Each camera on the drone's sensor pod is built up on the bench and then slid into the pod from the front. I need the piece that carries it. Datum: the line of sight is z, pointing forward; x points down.
- The pod's bore is 28 mm. Two keys, 2 mm wide, stand into it at y + and y −, to a radius of 12.9 mm, from z −12 to −3. They set the roll, and their front ends stop the holder.
- Two 2.2 mm tapping screws, 9.5 mm long, come from above at y ±9.5, z −7.5, with their heads seated at x −14.5.
- The camera's board lies against the rear, at z −12, with two 2.2 mm tapping screws at x ±11. Its lens barrel is 14 mm across and reaches z 2.

The camera weighs 14 g, and its aim must not drift. Damp air; 200 a year.

With 14 g to carry, stiffness is no problem; aim and fit decide the shape. It is a plug, 27.5 mm across and 12 mm long, with 0.25 mm of play in the bore. A 14.4 mm hole lets the lens barrel through.

Two slots, 2.4 mm wide, slide over the keys. They are open at the rear and stop 3 mm short of the front, so the remaining front rim lands on the keys. That sets depth and roll together.

The screws from above draw the plug up until its slots bear on the keys' undersides: the slots have 0.2 mm of play a side there, the bore 0.25 mm. So the play can't let the aim wander. Their 1.8 mm pilot holes end beside the barrel's hole with 2.1 mm of wall, and each screw bites about 5 mm. Two more pilot holes, 6.5 mm deep, take the camera's board.

I print it in PA12 with the bore upright, so that it comes out round. The nylon takes tapping screws directly, without inserts. Small chamfers ease the way in.

The part in OpenSCAD (millimetres):

```openscad
// Camera holder.

$fn = 96;

TAPPING_PILOT = 1.8;
HOOD_BORE = 28;
HOLDER_D = 27.5;
HOLDER_L = 12;
HOLDER_SCREW_Y = 9.5;
HOLDER_SCREW_Z = -7.5;
HOLDER_SEAT = 14.5;
CAMERA_HOLES = 22;
CHAMFER = 0.5;
eps = 0.01;

// A cylinder along z.
module rod(d, z0, z1) {
    translate([0, 0, z0])
        cylinder(d = d, h = z1 - z0);
}

module block(x0, x1, y0, y1, z0, z1) {
    translate([x0, y0, z0])
        cube([x1 - x0, y1 - y0, z1 - z0]);
}

module chamfered_rod(d, z0, z1, c) {
    rotate_extrude()
        polygon([
            [0, z0],
            [d / 2 - c, z0],
            [d / 2, z0 + c],
            [d / 2, z1 - c],
            [d / 2 - c, z1],
            [0, z1]
        ]);
}

module holder() {
    difference() {
        chamfered_rod(HOLDER_D, -HOLDER_L, 0, CHAMFER);

        rod(14.4, -HOLDER_L - eps, eps);

        for (a = [0, 180])
            rotate([0, 0, a])
                block(-1.2, 1.2, HOOD_BORE / 2 - 1.3, HOOD_BORE, -HOLDER_L - eps, -3);

        for (side = [1, -1])
            translate([-HOLDER_SEAT, side * HOLDER_SCREW_Y, HOLDER_SCREW_Z])
                rotate([0, -90, 0])
                    rod(TAPPING_PILOT, -11, 0);

        for (side = [1, -1])
            translate([side * CAMERA_HOLES / 2, 0, 0])
                rod(TAPPING_PILOT, -HOLDER_L - eps, -HOLDER_L + 6.5);
    }
}

holder();
```
